A drone soccer ball of 400 mm needs a foot that replaces the lowest piece of its cage, keeps it upright when tilted 15°, and lets it skid when it lands tilted by up to 40°. Measured from the ball's centre, five round cage stubs of 5.4 mm end 103.5 mm out and 167.5 mm down, every 72°; each runs outward and upward from there at 31.7° to the level, and is free for 18 mm before its ring begins. They must push in by hand. The floor may lie up to 190 mm below the centre, and nothing may stand more than 205 mm from it. A blow of 150 N on top puts about 30 N on each stub. We make 2,000 a year, in two-part moulds without slides, for use on indoor mats.

Standing decides the ring. With the centre of gravity taken at the ball's centre, 187 mm up, 15° needs a radius of 187 x tan 15° = 50 mm. I use 68.5 mm, which tips at 20°.

Plain PA6 is tough enough for a foot that is dropped all day, and it is injection moulded. The ring's 10 mm section would sink if solid, so ring and spokes are cored from below to walls of about 3 mm.

Five spokes end in 9 mm sockets. They slant to the mould's draw, so they are drilled afterwards: 5.5 mm wide for 14 mm, then 5.3 mm for the last 3.5. The stub slides most of the way and is gripped only at the end. The splay of the five sockets also locks the base once the stubs are joined to each other.

For tilted landings a five-pointed star of 2 mm ribs runs out to 138 mm radius, close to the ball's surface. The ribs are widest at mid-height and drafted both ways.

CAD program (FreeCAD, mm):

```python
"""Landing base."""

import FreeCAD as App
import Part
from FreeCAD import Vector
from math import asin, atan, cos, degrees, hypot, radians, sin, sqrt, tan

DRAFT = 1
DRILL_POINT = 118
CAGE_R = 197
RING_R = 19.5
STUB_D = 5.4
HALF_EDGE = degrees(asin(2 / sqrt(58 + 18 * sqrt(5))))
PANEL_TILT = degrees(atan(2))
JOINT_TILT = PANEL_TILT / 2
CHORD_R = CAGE_R * cos(radians(HALF_EDGE)) + RING_R * sin(radians(HALF_EDGE))
UPPER_AZ = [72 * k for k in range(5)]
LOWER_AZ = [36 + az for az in UPPER_AZ]
LANDING_R = 68.5
LANDING_D = 10
LANDING_Z = -182.5
SPOKE_D = 8.6
SPOKE_ROOT = 71.5
SOCKET_D = 9
SOCKET_L = 17.5
SOCKET_FLOOR = 2.5
SOCKET_BORE = STUB_D - 0.1
SOCKET_GUIDE = (STUB_D + 0.1, 14)  # the stub slides so far, and only the rest grips it, so that a hand pushes it home
SOCKET_LEAD_IN = 0.5
CORE_W = 3.4  # ring and spokes are cored from below
CORE_ROOF = 3.4
CORE_RIB = 3.4
SOCKET_CORE = (21, 2.4)  # a window in the underside of each socket
STAR_VALLEY = 100
STAR_TIP = 138
STAR_ROOT_ANGLE = 14
STAR_TIP_HALF = 9.5
STAR_CORNER = 4
TIP_PAD_L = 5.5
RIB_T = 2
RIB_H = 8
MID_RIB_H = 6.4
TIP_H = 3
CENTRE_Z = sqrt((LANDING_D / 2) ** 2 - (CORE_W / 2) ** 2) - LANDING_Z
JOINT_R = CHORD_R * sin(radians(JOINT_TILT))
JOINT_Z = -CHORD_R * cos(radians(JOINT_TILT))
SPOKE_SLOPE = degrees(atan((JOINT_Z - LANDING_Z) / (JOINT_R - SPOKE_ROOT)))
SKID_SPHERE = 198
SLOPE = tan(radians(DRAFT))
ORIGIN, X_AXIS, Y_AXIS, Z_AXIS = Vector(0, 0, 0), Vector(1, 0, 0), Vector(0, 1, 0), Vector(0, 0, 1)


def turned(angles):
    return [App.Placement(ORIGIN, App.Rotation(Z_AXIS, a)) for a in angles]


SOCKET_PLACE = App.Placement(Vector(JOINT_R, 0, JOINT_Z), App.Rotation(Y_AXIS, 90 - JOINT_TILT))
SOCKET_PLACES = [p * SOCKET_PLACE for p in turned(LOWER_AZ)]


def placed(shape, places):
    return [shape.transformed(p.toMatrix()) for p in places]


def point_length(d):
    return d / 2 / tan(radians(DRILL_POINT / 2))


def polygon_face(points):
    return Part.Face(Part.makePolygon(points + points[:1]))


def spun(outline, angle=360):
    """A solid of revolution about z from its (radius, z) corners."""
    return polygon_face([Vector(r, 0, z) for r, z in outline]).revolve(ORIGIN, Z_AXIS, angle)


def tapered(x1, x2, width, start, end):
    """A drafted slot, with its end centres at x1 and x2, that narrows from z = start to z = end."""
    r, end_r = width / 2, width / 2 - (end - start) * SLOPE
    middle = polygon_face([Vector(x1, -r, start), Vector(x1, r, start), Vector(x1, end_r, end), Vector(x1, -end_r, end)]).extrude(Vector(x2 - x1, 0, 0))
    ends = []
    for x, turn in ((x1, 90), (x2, -90)):
        half_cone = Part.makeCone(r, end_r, end - start, Vector(x, 0, start), Z_AXIS, 180)
        half_cone.rotate(Vector(x, 0, 0), Z_AXIS, turn)
        ends.append(half_cone)
    return middle.fuse(ends).removeSplitter()


def slab(side_view, width):
    """A side view of (x, z) corners, drawn out across y."""
    return polygon_face([Vector(x, -width / 2, z) for x, z in side_view]).extrude(Vector(0, width, 0))


def skid_line(r):
    """The height of the spokes' axes, and further out of the star, at a radius."""
    if r <= JOINT_R:
        return LANDING_Z + max(r - SPOKE_ROOT, 0) * tan(radians(SPOKE_SLOPE))
    return max(JOINT_Z + (r - JOINT_R) * tan(radians(JOINT_TILT)), -sqrt(SKID_SPHERE ** 2 - r ** 2))


def rib_section(at, along, root_h):
    """Across a rib of the star: widest on the skid line, and drafted up and down from there."""
    across = Vector(-along.y, along.x, 0).normalize()
    half = (root_h + (TIP_H - root_h) * max(at.Length - STAR_VALLEY, 0) / (STAR_TIP - STAR_VALLEY)) / 2
    corners = []
    for side, rise in ((1, -half), (1, 0), (1, half), (-1, half), (-1, 0), (-1, -half)):
        p = at + across * (side * (RIB_T / 2 - abs(rise) * 2 * SLOPE))
        corners.append(Vector(p.x, p.y, skid_line(p.Length) + rise))
    return Part.makePolygon(corners + corners[:1])


def star_rib(path, root_h, step):
    """A rib along a path of lines and arcs, given as its edges in order."""
    length = sum(edge.Length for edge in path)
    count = round(length / step)
    sections = []
    for k in range(count + 1):
        s = length * k / count
        i = 0
        while i < len(path) - 1 and s > path[i].Length:
            s -= path[i].Length
            i += 1
        edge = path[i]
        u = edge.FirstParameter + (edge.LastParameter - edge.FirstParameter) * min(s / edge.Length, 1)
        sections.append(rib_section(edge.valueAt(u), edge.tangentAt(u), root_h))
    return Part.makeLoft(sections, True, False, False, 8)


def ring_pockets():
    """Five pockets in the landing ring's underside, with a rib between each two."""
    roof, floor = LANDING_Z + LANDING_D / 2 - CORE_ROOF, LANDING_Z - LANDING_D / 2
    top_half = CORE_W / 2 - (roof - floor) * 2 * SLOPE
    groove = spun([(LANDING_R - CORE_W / 2, floor), (LANDING_R + CORE_W / 2, floor), (LANDING_R + top_half, roof), (LANDING_R - top_half, roof)])
    rib_l = CORE_W + 0.4
    rib_x, rib_top = LANDING_R - rib_l / 2, roof + 0.2
    rib_half = CORE_RIB / 2
    foot_half = rib_half - (rib_top + CENTRE_Z) * SLOPE
    rib = polygon_face([Vector(rib_x, -foot_half, -CENTRE_Z), Vector(rib_x, foot_half, -CENTRE_Z),
                        Vector(rib_x, rib_half, rib_top), Vector(rib_x, -rib_half, rib_top)]).extrude(Vector(rib_l, 0, 0))
    return groove.cut(placed(rib, turned(UPPER_AZ)))


def spoke_hollow():
    """The groove under a spoke, and the narrower window that carries it on under the socket."""
    floor, roof = LANDING_Z - LANDING_D / 2, SPOKE_D / 2 - CORE_ROOF
    end = STAR_VALLEY - RIB_T
    groove_sides = tapered(LANDING_R + CORE_W / 2, end - CORE_W / 2, CORE_W, floor, JOINT_Z + SPOKE_D)
    window_l, window_w = SOCKET_CORE
    window_x, window_half = JOINT_R + RIB_T, (window_l - window_w) / 2
    window_sides = tapered(window_x - window_half, window_x + window_half, window_w, JOINT_Z - SOCKET_D - RIB_T, JOINT_Z + SOCKET_L)
    under_roof = slab([(LANDING_R, floor), (JOINT_R, floor), (JOINT_R, JOINT_Z + roof), (LANDING_R, LANDING_Z + roof - (SPOKE_ROOT - LANDING_R) * tan(radians(SPOKE_SLOPE)))], SPOKE_D)
    under_socket = Part.makeBox(SOCKET_D, SOCKET_D, 3 * SOCKET_L, Vector(-1, -SOCKET_D / 2, -1.5 * SOCKET_L))
    return [groove_sides.common(under_roof), window_sides.common(under_socket.transformed(SOCKET_PLACE.toMatrix()))]


def star_valley(rib_end):
    """The edges from one tip of the star to the next, with rounded corners at the valley's arc."""
    root = App.Rotation(Z_AXIS, STAR_ROOT_ANGLE).multVec(Vector(STAR_VALLEY, 0, 0))
    tip = Vector(sqrt(rib_end ** 2 - STAR_TIP_HALF ** 2), STAR_TIP_HALF, 0)
    along = (root - tip).normalize()
    side = Vector(along.y, -along.x, 0)
    # the corner's centre lies STAR_CORNER from the line and from the arc
    start, centre_r = tip + side * STAR_CORNER, STAR_VALLEY + STAR_CORNER
    b = start.dot(along)
    centre = start + along * (-b - sqrt(b ** 2 - start.dot(start) + centre_r ** 2))
    out = centre * (1 / centre_r)
    corner = [centre - side * STAR_CORNER, centre - (side + out).normalize() * STAR_CORNER, centre - out * STAR_CORNER]
    to_next = App.Rotation(Z_AXIS, 72)
    next_corner = [to_next.multVec(Vector(p.x, -p.y, 0)) for p in reversed(corner)]
    next_tip = to_next.multVec(Vector(tip.x, -tip.y, 0))
    middle = App.Rotation(Z_AXIS, 36).multVec(Vector(STAR_VALLEY, 0, 0))
    return [
        Part.LineSegment(tip, corner[0]).toShape(),
        Part.Arc(*corner).toShape(),
        Part.Arc(corner[2], middle, next_corner[0]).toShape(),
        Part.Arc(*next_corner).toShape(),
        Part.LineSegment(next_corner[2], next_tip).toShape(),
    ]


def base_body():
    rib_end = STAR_TIP - TIP_PAD_L / 2
    valley_rib = star_rib(star_valley(rib_end), RIB_H, 2.5)
    mid_rib = star_rib([Part.LineSegment(Vector(SPOKE_ROOT, 0, 0), Vector(rib_end, 0, 0)).toShape()], MID_RIB_H, 6)
    pad_half = degrees((STAR_TIP_HALF + RIB_T) / STAR_TIP)
    pad_in, pad_h = STAR_TIP - TIP_PAD_L, TIP_H / 2 + 0.4
    tip_pad = spun([(pad_in, skid_line(pad_in) - pad_h), (STAR_TIP, skid_line(STAR_TIP) - pad_h), (STAR_TIP, skid_line(STAR_TIP) + pad_h - 1),
                    (STAR_TIP - 1, skid_line(STAR_TIP - 1) + pad_h), (pad_in, skid_line(pad_in) + pad_h)], 2 * pad_half)
    tip_pad.rotate(ORIGIN, Z_AXIS, -pad_half)
    spoke_l = hypot(JOINT_R - SPOKE_ROOT, JOINT_Z - LANDING_Z) - SOCKET_FLOOR / 2
    spoke_r = SPOKE_D / 2
    spoke_sides = Part.makePolygon([Vector(-spoke_r, 0, 0), Vector(spoke_l, 0, 0), Vector(spoke_l, 0, -spoke_r), Vector(0, 0, -spoke_r)])
    spoke_nose = Part.Arc(Vector(0, 0, -spoke_r), Vector(-spoke_r * sqrt(0.5), 0, -spoke_r * sqrt(0.5)), Vector(-spoke_r, 0, 0)).toShape()
    spoke = Part.Face(Part.Wire(spoke_sides.Edges + [spoke_nose])).revolve(ORIGIN, X_AXIS, 360)
    spoke_place = App.Placement(Vector(SPOKE_ROOT, 0, LANDING_Z), App.Rotation(Y_AXIS, -SPOKE_SLOPE))
    socket = Part.makeCylinder(SOCKET_D / 2, SOCKET_FLOOR + SOCKET_L, Vector(0, 0, -SOCKET_FLOOR))

    base = Part.makeTorus(LANDING_R, LANDING_D / 2, Vector(0, 0, LANDING_Z))
    base.rotate(ORIGIN, Z_AXIS, 18)
    base = base.fuse(placed(spoke, [p * spoke_place for p in turned(LOWER_AZ)]))
    base = base.fuse(placed(socket, SOCKET_PLACES))
    for part in (tip_pad, valley_rib, mid_rib):
        base = base.fuse(placed(part, turned(UPPER_AZ)))
    base = base.cut(ring_pockets())
    hollows = []
    for hollow in spoke_hollow():
        hollows += placed(hollow, turned(LOWER_AZ))
    return base.cut(hollows)


def socket_bore():
    """The socket that takes a panel's stub, with its lead-in."""
    r, (guide, guide_l) = SOCKET_BORE / 2, SOCKET_GUIDE
    return spun([(0, -point_length(SOCKET_BORE)), (r, 0), (r, SOCKET_L - guide_l - point_length(guide - SOCKET_BORE)), (guide / 2, SOCKET_L - guide_l),
                 (guide / 2, SOCKET_L - SOCKET_LEAD_IN), (guide / 2 + SOCKET_LEAD_IN, SOCKET_L), (0, SOCKET_L)])


body, bore = base_body(), socket_bore()

result = body.cut(placed(bore, SOCKET_PLACES)).removeSplitter()
Part.show(result)
```
